- One of four uprights on which the chassis of a welding positioner is set to height. A hoist moves it; cross pins hold it.
- Datum: the post's foot, welded to a plate on the floor.
- The chassis slides on it with a square guide, 76.2 mm inside.
- Pins of 19.5 mm lie crosswise at 346.65 mm above the foot and at three further steps of 139.7 mm. They must go in by hand.
- In one corner of the guide an 8 mm stop screw reaches in to 32.4 mm from the post's axis, with its own axis 26 mm to the side. It must pass the post and catch a 6.35 mm cap on top.
- At the lowest setting the chassis roof is 810 mm above the foot.
- Load through a pin: 28 kN down or 14 kN up.
- Indoor, grinding dust. 240 a year.

The stop screw settles the section. A square post would fill the guide's corner; a round one of 75 mm passes the screw's tip with 1.7 mm to spare and still has 1.2 mm of play in the guide. It is sawn from S235 tube, which welds readily at the foot.

The wall is 10 mm because the pin bears on it: 28,000 / (2 × 10 × 19.5) = 72 MPa. A thin wall would let the holes grow oval.

Four holes go right through, 21 mm across, which gives the pin 1.5 mm of play for entry by hand. They sit 0.75 mm above the pin axes, so that a loaded pin lies on the hole's floor at the specified height. The post is 800 mm long. With its cap it ends 4 mm under the lowered roof, and 23 mm of tube remains above the top hole against the upward pull.

The model, in CadQuery:

```python
"""Post."""

import cadquery as cq

PLATE_1_4 = 6.35
MEMBER_DEEP = 140
BASE_Z = MEMBER_DEEP + 2 * PLATE_1_4
TILT_Z = 877
CHASSIS_Z = 303
NOSE_R = 90
POST_D = 75
POST_WALL = 10
DECK_Z = TILT_Z + NOSE_R
HEIGHT_STEP = 139.7
PIN_Z = 353
PIN_D = 19.5
POST_HOLE = 21
LOWEST = CHASSIS_Z - BASE_Z  # so far down the chassis sits on the skids
POST_CAP_Z = DECK_Z - LOWEST - PLATE_1_4 - 4
POST_HOLES = [(0, PIN_Z + (POST_HOLE - PIN_D) / 2 - PLATE_1_4 + k * HEIGHT_STEP) for k in range(4)]  # the pins lie on their floors


def pipe(diameter, wall, length):
    return cq.Workplane("XY").circle(diameter / 2).circle(diameter / 2 - wall).extrude(length)


post = (
    pipe(POST_D, POST_WALL, POST_CAP_Z - PLATE_1_4)
    .copyWorkplane(cq.Workplane("YZ", origin=(POST_D / 2, 0, 0)))
    .pushPoints(POST_HOLES)
    .hole(POST_HOLE)
)

result = post
```
